- Closes the top and back of a bridge beam over its motor and wiring.
- Datum: the plane of the columns' backs, at mid-width and the beam's mid-height. Distances ahead are toward the front.
- Columns: inner faces at x ±167.5, outer covers at ±200, tops 63 up; M3 threads at x ±183, 8 ahead.
- Beam: top edge 63 up, M3 threads at x −112.5, 12.5 and 112.5, 108 ahead.
- Bottom cover: its underside is 64.5 down; M3 threads in its rear flange at the same x, 56 down.
- A carriage runs past 125 ahead.
- Two hatches, 131 × 90, centred at x ±123.5, 8 up. Their outer screws enter the columns; the inner M3 screws, at x ±64, 31 up and 15 down, need a hold here.
- Five cables and tubes leave through a 48 × 14 oval grommet at x −25, 30 down.
- Hand contact only. 300 a year.

One bend is enough: back and top are a single piece of 1.2 mm DC01, laser cut and folded along the upper rear edge.

The back is 334.2 mm wide and drops between the columns with 0.4 mm a side. Beyond the bend the top widens to 400 mm, so it also caps the columns. It reaches 123 mm forward, 2 mm short of the passing carriage.

The hatch openings are 80 mm high and run out at the ends of the back. The column closes the outer side, so a hand gets the full width up to it. Each hatch overlaps the opening by 5 mm above and below and by 12 mm at its inner edge.

The inner hatch screws would find little more than two threads in 1.2 mm sheet, so four 4.2 mm holes take pressed-in nuts. Fixing holes are 3.6 mm for M3, which leaves some room for the scatter of the bend.

The part in build123d (millimetres):

```python
"""Beam hood. Top and back of the beam, with an opening at each end for the hatches; its origin is the middle of its back"""

from build123d import *

UP = (0, 0, 1)
RIGHT = (1, 0, 0)
FRONT = (0, -1, 0)
BACK = (0, 1, 0)
CLINCH_HOLE = {3: 4.2, 4: 5.4}  # for self-clinching nuts and standoffs


def grid(xs, ys):
    return [(x, y) for y in ys for x in xs]


def both(size):
    return (-size, size)


WIDTH, DEPTH = 400, 490
SHELL_T = 1.5
COVER_T = 1.2
AXIS_COVER_T = 1.5
REAR_Y = DEPTH / 2
BRIDGE_Y, BEAM_Z = 105, 377
OPENING_HALF, RETURN_GAP = 165, 1
COLUMN_X, COLUMN_Y = OPENING_HALF + AXIS_COVER_T + RETURN_GAP, BRIDGE_Y + AXIS_COVER_T
COLUMN_LEG = 16
COLUMN_LEGS_Y = (COLUMN_Y + COLUMN_LEG / 2, REAR_Y - COLUMN_LEG / 2)
HOOD_SCREWS_X, HOOD_CORNER_X, HOOD_HEM_Z = (-112.5, 12.5, 112.5), 183, BEAM_Z - 56
GROMMET_X, GROMMET_Z, GROMMET = -25, 347, (48, 14)
BEAM_HATCH_X, BEAM_HATCH_Z, BEAM_HATCH, BEAM_HATCH_LAP = 123.5, 385, (131, 90), (12, 5)  # one behind the X motor, one behind its tensioner
BEAM_HATCH_SCREWS = grid(both(HOOD_CORNER_X - BEAM_HATCH_X), both(23))
BED_HALF = 63
BED_BACK = -9
BED_FACE = 1
BED_WALL_TOP = 11.5
BED_MID = (BED_FACE + BED_BACK) / 2
COVER_TOP = 28
X_AXIS = Plane((0, BRIDGE_Y + COVER_TOP, BEAM_Z), x_dir=RIGHT, z_dir=FRONT)
BEAM_SCREW_Y = X_AXIS.origin.Y - BED_MID


def level(z, points):
    return [(x, y, z) for x, y in points]


def moved(points, dx, dy=0):
    return [(x + dx, y + dy) for x, y in points]


def facing(points, out):
    return Locations(*[Plane(p, z_dir=out).location for p in points])


def block(xs, ys, zs, mode=Mode.ADD):
    with Locations((sum(xs) / 2, sum(ys) / 2, sum(zs) / 2)):
        Box(*(abs(b - a) for a, b in (xs, ys, zs)), mode=mode)


def pad(plane, points, size, r, length, mode=Mode.ADD):
    """Rectangles with round corners, raised from the plane; r of half the width gives slots."""
    with BuildSketch(plane) as outline:
        with Locations(*points):
            if 2 * r == min(size):
                SlotOverall(max(size), min(size), rotation=90 if size[1] > size[0] else 0)
            elif r:
                RectangleRounded(*size, r)
            else:
                Rectangle(*size)
    extrude(outline.sketch, length, dir=plane.z_dir, mode=mode)


def window(plane, points, size, r, depth):
    pad(plane, points, size, r, -depth, Mode.SUBTRACT)


def drill(points, out, d, depth):
    with facing(points, out):
        Cylinder(d / 2, depth, align=(Align.CENTER, Align.CENTER, Align.MAX), mode=Mode.SUBTRACT)


def fold(middle, out, toward, width, leg, t, r=None):
    """A flange. Its bend starts at the sheet's edge, of which middle is the inner face's middle; leg is its outside height."""
    r = r or t
    plane = Plane(middle, x_dir=out, z_dir=Vector(out).cross(Vector(toward)))
    with BuildSketch(plane) as section:
        with BuildLine():
            CenterArc((0, r), r + t, -90, 90)
            Polyline((r + t, r), (r + t, leg - t), (r, leg - t), (r, r))
            CenterArc((0, r), r, -90, 90)
            Line((0, 0), (0, -t))
        make_face()
    extrude(section.sketch, width / 2, both=True)


def front(y):
    """Seen from the front: x to the right, z up."""
    return Plane((0, y, 0), x_dir=RIGHT, z_dir=FRONT)


HOOD_HALF, HOOD_REACH = COLUMN_X - 0.4, REAR_Y - X_AXIS.origin.Y + BED_WALL_TOP - 0.5
HOOD_SCREWS, HOOD_CORNERS = grid(HOOD_SCREWS_X, [BEAM_SCREW_Y]), grid(both(HOOD_CORNER_X), [COLUMN_LEGS_Y[1]])
HOOD_NUTS = [(s * (BEAM_HATCH_X + x), BEAM_HATCH_Z + z) for s in both(1) for x, z in BEAM_HATCH_SCREWS if x < 0]

with BuildPart() as hood:
    t = COVER_T
    block(both(HOOD_HALF), (-t, 0), (-BED_HALF - SHELL_T, BED_HALF - t))
    fold((0, -t, BED_HALF - t), UP, FRONT, 2 * HOOD_HALF, HOOD_REACH, t)
    for s in both(1):
        block((s * HOOD_HALF, s * WIDTH / 2), (-HOOD_REACH, -2 * t), (BED_HALF, BED_HALF + t))
    drill(level(BED_HALF + t, moved(HOOD_SCREWS + HOOD_CORNERS, 0, -REAR_Y)), UP, 3.6, t)
    drill([(x, 0, HOOD_HEM_Z - BEAM_Z) for x in HOOD_SCREWS_X], BACK, 3.6, t)
    window(front(-t), [(GROMMET_X, GROMMET_Z - BEAM_Z)], GROMMET, GROMMET[1] / 2, t)
    opening = [size - 2 * lap for size, lap in zip(BEAM_HATCH, BEAM_HATCH_LAP)]
    window(front(-t), grid(both(BEAM_HATCH_X), [BEAM_HATCH_Z - BEAM_Z]), opening, 6, t)
    drill([(x, 0, z - BEAM_Z) for x, z in HOOD_NUTS], BACK, CLINCH_HOLE[3], t)

result = hood.part
```
